A robot's gripper closes on two opposite sides of a tray. This block presses on the tray near a corner and also stops it sliding out endways. There are four per machine, 200 a year, and one shape should serve left and right.

Measured from the tray's centre, x along the gripped side, y toward the finger:

- Tray wall: 90.2 mm out in both directions at this height, corners rounded by about 9.
- Finger leg: flat face at y = 103, from x = 57 to 75. Two M3 screws at x = 61.8 and 70.2 come through it and end at y = 95.
- Rubber pad, 10 mm across and 3 thick, to touch the wall with slight squeeze.
- Lid: edge at 100.5, its skirt starting 8 mm above the screws' line. A supporting tip lies 12 mm below that line.

Each finger opens by 23 mm and must then clear the lid.

Loads: 75 N on the pad, 35 N endways.

I make an L: a body against the finger's leg, and a lip round the tray's end. It is contoured from 6061-T6 plate, then drilled, tumbled and anodised.

It is 12 mm thick with the screws in its middle plane. Turned over, it becomes the opposite hand, and it stays 2 mm under the lid's skirt.

The pad's seat is at y = 92.7. With 3 mm of rubber that puts the pad at 89.7, half a millimetre into the wall's line. The pad sits at x = 77, just clear of the threads, which run right through the body.

The lip's face at x = 91.5 leaves the tray 1.3 mm. It reaches in to y = 80, past the tray's rounded corner to where the flat of its end begins. It can't go much further: opened by 23 mm it stands at 103, only 2.5 mm outside the lid.

At 6 mm thick, the lip sees 35 × 12.7 / 72 mm³ = 6 MPa.

The part in FreeCAD (millimetres):

```python
"""Finger corner. Its pad presses on the tray's wall, and its lip stands past the tray's end. Turned over, it fits the other leg."""

import FreeCAD as App
import Part
from FreeCAD import Vector

ARCH_SPAN = 150
ARCH_W = 18
ARCH_T = 12
ARCH_Y = 103
TIP_LEN = 35
LEG_SCREWS = (-4.2, 4.2)
CORNER_X = 91.5
CORNER_Y = 92.7
CORNER_LIP = 6
CORNER_T = 12

inner, end, tip = ARCH_SPAN / 2 - ARCH_W, CORNER_X + CORNER_LIP, ARCH_Y + ARCH_T - TIP_LEN
corners = [(inner, ARCH_Y, 1), (inner, CORNER_Y, 1), (CORNER_X, CORNER_Y, 4), (CORNER_X, tip, 2), (end, tip, 2), (end, ARCH_Y, 10)]

points = [Vector(x, y, -CORNER_T / 2) for x, y, radius in corners]
corner = Part.Face(Part.makePolygon(points + points[:1])).extrude(Vector(0, 0, CORNER_T))
for x, y, radius in corners:
    upright = [e for e in corner.Edges if e.CenterOfMass.distanceToPoint(Vector(x, y, 0)) < 0.001]
    corner = corner.makeFillet(radius, upright)

corner_screws = [Vector((ARCH_SPAN - ARCH_W) / 2 + dx, ARCH_Y + ARCH_T, 0) for dx in LEG_SCREWS]
for place in corner_screws:
    corner = corner.cut(Part.makeCylinder(3 / 2, TIP_LEN, place, Vector(0, -1, 0)))

result = corner
Part.show(result)
```
